- Where the wrist's lines can be parted, so that a robot's forearm comes off with its own harness.
- Datum: the forearm's roll axis; sizes are up and to the right of it, seen from behind.
- Seat: a cast lug's flat face with two M6 threads, 39 mm below the axis, one 7 mm left and one 33 mm right. The lug reaches up to 31 mm below the axis.
- Carries two M23 power sockets (plugs Ø28), two M14 encoder sockets (plugs Ø19) and one M20 air union (its hexagon behind and its nut in front are each 28 mm over the corners).
- Plugs are turned by hand from behind; allow a 100 N push on any of them.
- The socket shells are earthed through this part.
- Indoors, some splashing. 300 a year.

Five round holes and two screws in one plane make this a laser-cut plate. It is zinc-plated, not painted, so the socket shells and the screws' heads touch conducting metal, and the screws lead on to the lug.

The plate is 80 x 84 mm with 6 mm corners. The two power sockets stand 38 mm apart in the lower row, which leaves 10 mm between their plugs. The smaller sockets stand above them, either side of the air union, at 27 mm spacing. That leaves about 3.5 mm between an encoder plug and the union's hexagon, enough because the hexagon stays put.

Both screws are along the lower edge, so the plate is a cantilever. A 100 N push on the upper row acts 33 mm from the line through the power holes, where 37 mm of width is left. At 4 mm thickness that gives 33 MPa. The five connector holes are 0.5 mm over their threads.

CAD program (build123d, mm):

```python
"""Junction plate. The origin is on the roll axis; x points up, y to the right and z forward, toward the lug."""

import math
from typing import NamedTuple
from build123d import *

UP = Plane.XY


def polar(r, degrees, about=(0, 0)):
    return about[0] + r * math.cos(math.radians(degrees)), about[1] + r * math.sin(math.radians(degrees))


def grid(u, v, about=(0, 0)):
    return [(about[0] + a * u, about[1] + b * v) for a, b in ((1, 1), (-1, 1), (-1, -1), (1, -1))]


THREAD = {3: (0.5, 3.4, 6.5, 5.5, 2.5), 4: (0.7, 4.5, 8, 7, 3), 5: (0.8, 5.5, 10, 8.5, 4), 6: (1, 6.6, 11, 10, 5), 8: (1.25, 9, 15, 13, 6),
          10: (1.5, 11, 18, 16, 8), 12: (1.75, 13.5, 20, 18, 10), 16: (2, 17.5, 26, 24, 14), 20: (2.5, 22, 33, 30, 17)}
LEAD = 0.8  # lead-in chamfer of seats and spigots


class Seat(NamedTuple):
    """A bore or a faced ring, cut from top down to floor along its frame's z. core: the hole that is there before."""
    on: Plane
    d: float
    top: float
    floor: float
    core: float = 0
    at: tuple = (0, 0)
    mouth: float | None = None  # where a fitting bore has its lead-in


class Holes(NamedTuple):
    """Holes from top down to floor. tap: length of thread; bore: a counterbore's diameter and floor; flat: without a drill's point."""
    on: Plane
    spots: list
    d: float
    top: float
    floor: float
    tap: float = 0
    bore: tuple = ()
    ream: bool = False
    through: bool = False
    flat: bool = False


class Bolts(NamedTuple):
    """A pattern of ISO 4762 screws, class 12.9: their heads bear at head, their thread begins at face."""
    size: int
    length: int
    spots: list
    head: float
    face: float

    @property
    def way(self):
        return math.copysign(1, self.head - self.face)

    @property
    def thread(self):
        return math.ceil(self.length - abs(self.head - self.face) + 1.5 * THREAD[self.size][0])

    def tapped(self, on=UP, through=None):
        if through is not None:
            return Holes(on, self.spots, self.size, self.face, through, abs(self.face - through), through=True)
        return Holes(on, self.spots, self.size, self.face, self.face - self.way * math.ceil(self.thread + 2 * THREAD[self.size][0]), self.thread)

    def clear(self, on=UP, top=None, floor=None):
        bore = () if top is None else (THREAD[self.size][2], self.head)
        return Holes(on, self.spots, THREAD[self.size][1], self.head if top is None else top, self.face if floor is None else floor, bore=bore, through=True)

    def places(self, on):
        return [on.location * Pos(u, v, self.head) * Rot(0 if self.way > 0 else 180, 0, 0) for u, v in self.spots]


SMALL_PLUGS = (23, 14)
SLIT = 0.2
JUNCTIONS = {(5, 0): (-15, -6), (6, 0): (-15, 32), (5, 1): (18, -14), "air": (18, 13), (6, 1): (18, 40)}
JUNCTION_FACE, JUNCTION_T, JUNCTION_PLATE, JUNCTION_AT = 140, 4, (80, 84), (-6, 13)
JUNCTION_SCREWS = Bolts(6, 16, [(-39, JUNCTION_AT[1] + v) for v in (-20, 20)], JUNCTION_FACE - JUNCTION_T, JUNCTION_FACE)
ADD = Mode.ADD
CUT = Mode.SUBTRACT


def corners(points):
    """A polygon's runs and corner arcs. A point is (u, v) or (u, v, radius); each corner comes out as (in, middle, out) or (point,)."""
    out = []
    for before, here, after in zip(points[-1:] + points[:-1], points, points[1:] + points[:1]):
        p, r = Vector(*here[:2]), here[2] if len(here) > 2 else 0
        a, b = (Vector(*before[:2]) - p).normalized(), (Vector(*after[:2]) - p).normalized()
        half = math.radians(a.get_angle(b)) / 2
        out.append((p + a * (r / math.tan(half)), p + (a + b).normalized() * (r / math.sin(half) - r), p + b * (r / math.tan(half))) if r else (p,))
    return out


def hull(circles):
    """The same for a band drawn tight round circles (u, v, radius), listed anticlockwise."""
    normals = [math.degrees(math.atan2(b[1] - a[1], b[0] - a[0]) - math.acos((a[2] - b[2]) / math.dist(a[:2], b[:2]))) for a, b in zip(circles, circles[1:] + circles[:1])]
    turns = [(start, start + (end - start) % 360 / 2, end) for start, end in zip(normals[-1:] + normals[:-1], normals)]
    return [tuple(Vector(*polar(c[2], a, c)) for a in angles[:3 if c[2] else 1]) for c, angles in zip(circles, turns)]


def outline(bends):
    """The face inside corners() or hull()."""
    edges = []
    for here, after in zip(bends, bends[1:] + bends[:1]):
        edges += [Edge.make_three_point_arc(*here)] if len(here) == 3 else []
        edges += [Edge.make_line(here[-1], after[0])] if (here[-1] - after[0]).length > 1e-6 else []
    return Face(Wire(edges))


def shape(*points):
    return outline(corners(list(points)))


def oblong(u, v, r=0, about=(0, 0)):
    """The corners of a rectangle u by v with rounded corners."""
    return [(*p, r) for p in grid(u / 2, v / 2, about)]


def turned(profile, on=UP, at=(0, 0)):
    """The solid of a profile of (r, z) or (r, z, corner radius)."""
    return (on.location * Pos(*at)) * Solid.revolve(Plane.XZ.location * shape(*profile), 360, Axis.Z)


def prism(face, z0, z1, on=UP, mode=ADD):
    extrude(on.offset(z0).location * face, amount=z1 - z0, dir=on.z_dir, mode=mode)


def machine(*features):
    """Cuts seats and holes."""
    cutters = []
    for f in features:
        way = math.copysign(1, f.top - f.floor)
        if isinstance(f, Seat):
            r = f.d / 2
            wall = [(r, f.top)] if f.mouth is None else [(r, f.mouth - way * LEAD), (r + LEAD, f.mouth), (r + LEAD, f.top + way)]
            cutters.append(turned([(0, f.floor), (r, f.floor), *wall, (0, wall[-1][1])], f.on, f.at))
            continue
        top, floor = f.top + way * 0.5, f.floor - way * 0.5 * f.through
        if f.tap and not f.through:
            core, end = (f.d - THREAD[f.d][0]) / 2, f.top - way * f.tap
            wall = [(core, floor), (core, end), (f.d / 2, end), (f.d / 2, top)]
        elif f.bore:
            wall = [(f.d / 2, floor), (f.d / 2, f.bore[1]), (f.bore[0] / 2, f.bore[1]), (f.bore[0] / 2, top)]
        else:
            wall = [(f.d / 2, floor), (f.d / 2, top)]
        cutters += [turned([(0, floor), *wall, (0, top)], f.on, spot) for spot in f.spots]
    add(cutters, mode=CUT)


class Flat(NamedTuple):
    """A piece of sheet: its edge (a diameter, or as from corners or hull), its windows, its round holes (diameter, spots), and its slits (from, to)."""
    t: float
    edge: list
    windows: list
    holes: list
    slits: list = []

    @property
    def face(self):
        return outline(self.edge) if isinstance(self.edge, list) else Face(Wire.make_circle(self.edge / 2))


def slot(d, a, b):
    return hull([(*a, d / 2), (*b, d / 2)])


JUNCTION_THREADS = {line: 20 if line == "air" else SMALL_PLUGS[line[1]] for line in JUNCTIONS}
JUNCTION_FLAT = Flat(JUNCTION_T, corners(oblong(*JUNCTION_PLATE, 6, JUNCTION_AT)), [], [(THREAD[6][1], JUNCTION_SCREWS.spots), *((JUNCTION_THREADS[line] + 0.5, [spot]) for line, spot in JUNCTIONS.items())])


def flat_piece(flat, *cuts):
    with BuildPart() as piece:
        prism(flat.face, 0, flat.t)
        for window in [*flat.windows, *(slot(SLIT, (a.X, a.Y), (b.X, b.Y)) for a, b in flat.slits)]:
            prism(outline(window), 0, flat.t, mode=CUT)
        machine(*(Holes(UP, spots, d, flat.t, 0, through=True) for d, spots in flat.holes), *cuts)
    return piece.part


def on(frame, z=0.0, spin=0.0, at=(0, 0), flip=False):
    """A place on a frame's axis: z along it, turned by spin, and upside down if flipped."""
    return frame.location * Pos(*at, z) * Rot(0, 0, spin) * Rot(180 * flip, 0, 0)


result = flat_piece(JUNCTION_FLAT)
```
